The lever of our hoist has to turn on the brake cover, stay captive there and keep dirt out of the opening. Please design the ring that does it; 20,000 a year.

z = 0 is the inside of the cover's flat top, outward positive. The cover is 1.52 mm thick with a 50.8 mm hole, and its inside is flat out to 52 mm across, then curves down with a 4.5 mm radius. The lever's inner plate lies from z = 1.84 to 4.88 and has a 49.1 mm hole. The ring must be fixed to this plate, with the cover already between them.

Through the middle passes a gear body of 45.7 mm diameter, which turns separately. Its larger toothed part can come down to z = 5.84 as the brake wears. At test load the lever pushes sideways with about 2 kN. Outdoors, dry inside.

Only 0.96 mm is free between the lever plate and the gear's teeth, which rules out screws or a ring clip. The collar therefore has a thin rim that is rolled over the plate. Rolled, it is 51 mm across and 0.7 mm high, which leaves 0.26 mm to the teeth, or 0.16 mm when the lever is pulled outward as far as the flange lets it.

Below the plate the collar is 50.5 mm across and runs in the cover's hole with 0.15 mm all round. The gear body has 0.35 mm in the 46.4 mm bore, so the collar meets the cover first and takes the side push. A 53.5 mm flange, 1.5 mm thick, sits inside the cover and overlaps the hole's edge by 1.35 mm. That holds the lever on and covers the gap. In all there is about 0.4 mm of end play.

It is turned from S235 tube, because a soft steel is needed for the rolling. An 8 µm zinc coat protects it outdoors without filling the fits.

The model, in CadQuery:

```python
"""Lever collar, drawn as rolled. z points outward; the inside of the cover's flat top, the brief's z = 0, is at z = 40.26 here."""

import cadquery as cq

PLATE_T, PLATE_IN = 4.76, 15
PLATE_OUT = PLATE_IN + PLATE_T
BRAKE_D = 46
BRAKE_COVER_DEPTH = 20.5
LEVER_T = 1.9
LEVER_FACE = 62
INNER_T = 3.04
STANDOFF_L = 18
LEVER_INSIDE = LEVER_FACE - LEVER_T
INNER_Z = LEVER_INSIDE - STANDOFF_L
COLLAR_BORE, COLLAR_NECK, COLLAR_D, COLLAR_FLANGE, COLLAR_T, COLLAR_BEAD = BRAKE_D + 0.4, 49, 50.5, 53.5, 1.5, (51, 0.7)

COLLAR_Z, INNER_TOP = PLATE_OUT + BRAKE_COVER_DEPTH - 0.16, INNER_Z + INNER_T
COLLAR = [(COLLAR_BORE / 2, COLLAR_Z - COLLAR_T), (COLLAR_FLANGE / 2, COLLAR_Z - COLLAR_T), (COLLAR_FLANGE / 2, COLLAR_Z),
          (COLLAR_D / 2, COLLAR_Z), (COLLAR_D / 2, INNER_Z), (COLLAR_NECK / 2, INNER_Z)]

d, height = COLLAR_BEAD

result = (
    cq.Workplane("XZ")
    .polyline([*COLLAR, (COLLAR_NECK / 2, INNER_TOP), (d / 2, INNER_TOP), (d / 2, INNER_TOP + height), (COLLAR_BORE / 2, INNER_TOP + height)])
    .close()
    .revolve(360, (0, 0, 0), (0, 1, 0))
)
```
